On an underwater vehicle this part holds the main camera and its laser pointer and tilts them ±60° at 15°/s. It turns between two plates whose inner faces are 220 mm apart; the datum is the tilt axis midway between them. At starboard a 12 mm actuator shaft stands 21 mm into the gap, with a flat 5 mm from its centre. At port a 12 mm pin of 40 mm length runs in a bush whose flange stands 1 mm out. The camera is 62 mm in diameter and weighs 1.0 kg, the laser 20 mm and 0.26 kg. Both must look the same way, and the camera should load the actuator as little as possible. The actuator can give 14 N m if the camera strikes something. Six are made a year, for sea water.

Keeping the camera's line of sight on the tilt axis removes most of its weight moment, so its 62.2 mm bore is centred on that axis, 42 mm to starboard. The laser's bore is parallel, 55 mm to port and 22 mm above the axis. Both are bored from the same face, which keeps them aligned.

The block is 30 mm thick and 216 mm long, leaving 2 mm at each plate. It has about 10 mm of wall round the camera and shrinks to a 28 mm bar at its ends, where 12 mm holes, 21 mm deep, take shaft and pin.

Four M5 set screws enter from the upper side, so a technician can release camera, laser and shaft from above; the fourth secures the pressed-in pin. The one on the shaft's flat is the weak link; whether it holds the full 14 N m is to be tested. The part is milled from 6061-T6 and anodised.

The part in OpenSCAD (millimetres):

```openscad
// Camera cradle. z is the line of sight, x points down, y lies along the tilt axis.

$fn = 96;

SIDES = [-1, 1];  // starboard, port
CAMERA_Y = -42;
CAMERA_D = 62;
LASER_Y = 55;
LASER_UP = 22;
LASER_D = 20;
CRADLE_T = 30;
CRADLE_END = 108;
PIN_D = 12;
eps = 0.01;

function unit(v) = v / norm(v);

// The points that round a square corner p, between its neighbours a and b, to radius r.
function corner(a, p, b, r) =
    let (back = unit(a - p), on = unit(b - p), steps = $fn / 4)
    r == 0 ? [p] :
    [for (i = [0 : steps])
        let (t = 90 * i / steps)
        p + r * (1 - sin(t)) * back + r * (1 - cos(t)) * on];

// An outline through square corners [x, y, radius].
module outline(corners) {
    n = len(corners);
    points = [for (c = corners) [c[0], c[1]]];
    polygon([for (k = [0 : n - 1])
        each corner(points[(k + n - 1) % n], points[k], points[(k + 1) % n], corners[k][2])]);
}

// Through holes, or blind ones with a flat floor; up along z from the origin.
module bore(d, depth) {
    translate([0, 0, -eps]) cylinder(d = d, h = depth + eps);
}

// Blind holes that end in a drill's point.
module drill(d, depth) {
    rotate_extrude()
        polygon([[0, -eps], [d / 2, -eps], [d / 2, depth], [0, depth + 0.3 * d]]);
}

module cradle() {
    difference() {
        translate([0, 0, -CRADLE_T / 2])
            linear_extrude(CRADLE_T)
                outline([
                    [-14, -CRADLE_END, 0], [14, -CRADLE_END, 0],
                    [14, CAMERA_Y - 41, 6], [41, CAMERA_Y - 41, 18],
                    [41, CAMERA_Y + 41, 18], [14, CAMERA_Y + 41, 6],
                    [14, CRADLE_END, 0], [-14, CRADLE_END, 0],
                    [-14, LASER_Y + 20, 6], [-41, LASER_Y + 20, 12],
                    [-41, CAMERA_Y - 41, 18], [-14, CAMERA_Y - 41, 6]
                ]);

        translate([0, CAMERA_Y, -CRADLE_T / 2]) bore(CAMERA_D + 0.2, CRADLE_T + eps);
        translate([-LASER_UP, LASER_Y, -CRADLE_T / 2]) bore(LASER_D + 0.2, CRADLE_T + eps);

        for (s = SIDES)
            translate([0, s * CRADLE_END, 0]) rotate([s * 90, 0, 0]) drill(PIN_D, 21);

        // M5 set screws
        for (p = [[-41, CAMERA_Y], [-41, LASER_Y], for (s = SIDES) [-14, s * (CRADLE_END - 10)]])
            translate([p[0], p[1], 0]) rotate([0, 90, 0]) bore(5, 12);
    }
}

cradle();
```
